A small quadcopter stands on four of these, and each one shuts a motor in from below. Heights are from the floor, on the motor's axis. The board's underside is at 5.2 mm, round a 7.4 mm hole with two notches, 2.8 mm wide, that reach 4.45 mm from the axis, and the 6.0 mm can ends at 1.7 mm. Two stiff hooks come down through the notches, opposite each other and across the arm. They are 2.6 mm wide, with their outer faces 3.75 mm from the axis and barbs that reach 4.2 mm; the barbs' upper faces slope at 35 degrees and lie at about 3.7 mm, and the hooks end at 2.55 mm. The hooks can't bend inward, because the can is behind them. Two 0.5 mm motor leads, 1.8 mm apart, leave the can's end toward the aircraft's middle and are already soldered under the arm when this part goes on. A landing may put 5.9 N on one of them, and pressing on a propeller 18 N. Make 800,000 a year.

Since the hooks can't give, this part has to. A 2.8 mm slit from floor to rim turns the cup into a spring clip that opens 0.35 mm a side, and the same slit passes over the soldered leads. PA6 suits a thin moulded spring; the strain as it snaps on still needs testing.

The bore is 6.1 mm and the floor stops 0.1 mm short of the can, so the rim seats on the board and not on the motor. Channels 2.9 mm wide reach 3.85 mm from the axis. The wall ends at 3.7 mm, so they break through it and form the catch windows from inside, and the mould needs no slides. A band above the windows gives the barbs their ledge, and two lugs keep 0.6 mm of plastic outside each channel.

Two feet, 1 mm tall, stand either side of the slit and hold the leads off the floor. They stand 2.5 mm inward of the axis, so the 18 N of a propeller going on would tip the aircraft; a block under the cup's floor has to take it.

The part in FreeCAD (millimetres):

```python
"""Motor cup."""

import FreeCAD as App
import Part
from FreeCAD import Vector

BOARD_Z, BOARD_T = 5.2, 1.0  # underside above the floor, thickness
DECK_Z = BOARD_Z + BOARD_T
INSIDE_R = 0.25
MOTOR_D = 6
MOTOR_L = 12
MOTOR_Z = 13.7
TAB_OUT = 3.75
CUP_D = 7.4
CUP_BORE, CUP_FLOOR = MOTOR_D + 0.1, 0.6
CUP_SEAT = MOTOR_Z - MOTOR_L - 0.1  # the cup stops on the board, not on the motor
CUP_Z = CUP_SEAT - CUP_FLOOR
BAND_D, BAND_Z, LUG_W, LUG_OUT = 8.6, 3.7, 4.2, 4.45  # the band and its two lugs, which the hooks' barbs catch under
CUP_WINDOW_W, CUP_WINDOW_Z, CHANNEL_OUT = 2.9, 2.3, TAB_OUT + 0.1
CUP_MOUTH, CUP_SLIT = 4.8, 2.8  # the slit runs from floor to rim, and passes over the soldered leads
FOOT_ANGLE, FOOT_R, FOOT_D = 44, 3.5, 1.2  # from the arm's inward direction

r, bore = CUP_D / 2, CUP_BORE / 2
points = [(CUP_MOUTH / 2, CUP_Z), (r - 0.05, CUP_Z), (r, BAND_Z), (BAND_D / 2, BAND_Z), (BAND_D / 2, BOARD_Z), (r, BOARD_Z),
          (r - 0.1, BAND_Z + CUP_FLOOR), (bore, BAND_Z), (CUP_MOUTH / 2, BAND_Z)]
profile = Part.makePolygon([Vector(x, 0, z) for x, z in points + points[:1]])
body = Part.Face(profile).revolve(Vector(0, 0, 0), Vector(0, 0, 1), 360)
body = body.makeFillet(0.4, [e for e in body.Edges if isinstance(e.Curve, Part.Circle)
                             and abs(e.CenterOfMass.z - CUP_Z) < 1e-4 and e.Curve.Radius > r - 0.1])

# lugs over the windows
lugs = Part.makeBox(LUG_W, 2 * LUG_OUT, BOARD_Z - BAND_Z, Vector(-LUG_W / 2, -LUG_OUT, BAND_Z))
lugs = lugs.makeFillet(0.6, [e for e in lugs.Edges if abs(e.CenterOfMass.z - (BAND_Z + BOARD_Z) / 2) < 1e-4])
lugs = lugs.cut(Part.makeCylinder(r + 0.1, BOARD_Z, Vector(0, 0, BAND_Z - 1)))

# feet: two ribs with round ends
tip = Vector(FOOT_R, 0, FOOT_D / 3)
foot = Part.makeSphere(FOOT_D / 3, tip, Vector(0, 0, 1), -90, 0, 360).multiFuse([
    Part.makeCone(FOOT_D / 3, FOOT_D / 2, CUP_Z - FOOT_D / 3 + 0.4, tip),
    Part.makeCone(FOOT_D / 2, FOOT_D / 2 + 0.15, BAND_Z - CUP_Z - 0.4, Vector(FOOT_R, 0, CUP_Z + 0.4)),
]).removeSplitter()
feet = [foot.rotated(Vector(0, 0, 0), Vector(0, 0, 1), angle) for angle in (180 - FOOT_ANGLE, 180 + FOOT_ANGLE)]

cup = body.multiFuse([lugs] + feet).removeSplitter()

seat = Part.makeCylinder(bore, MOTOR_L, Vector(0, 0, CUP_SEAT))
seat = seat.makeFillet(INSIDE_R, [e for e in seat.Edges if abs(e.CenterOfMass.z - CUP_SEAT) < 1e-4])
cup = cup.cut(seat)

# channels for the hooks; they open into windows under the band
cup = cup.cut(Part.makeBox(CUP_WINDOW_W, 2 * CHANNEL_OUT, MOTOR_L, Vector(-CUP_WINDOW_W / 2, -CHANNEL_OUT, CUP_WINDOW_Z)))

# slit for the leads, between the feet; it makes the cup a spring clip
cup = cup.cut(Part.makeBox(CUP_D, CUP_SLIT, DECK_Z, Vector(-CUP_D, -CUP_SLIT / 2, 0)))

result = cup.removeSplitter()
Part.show(result)
```
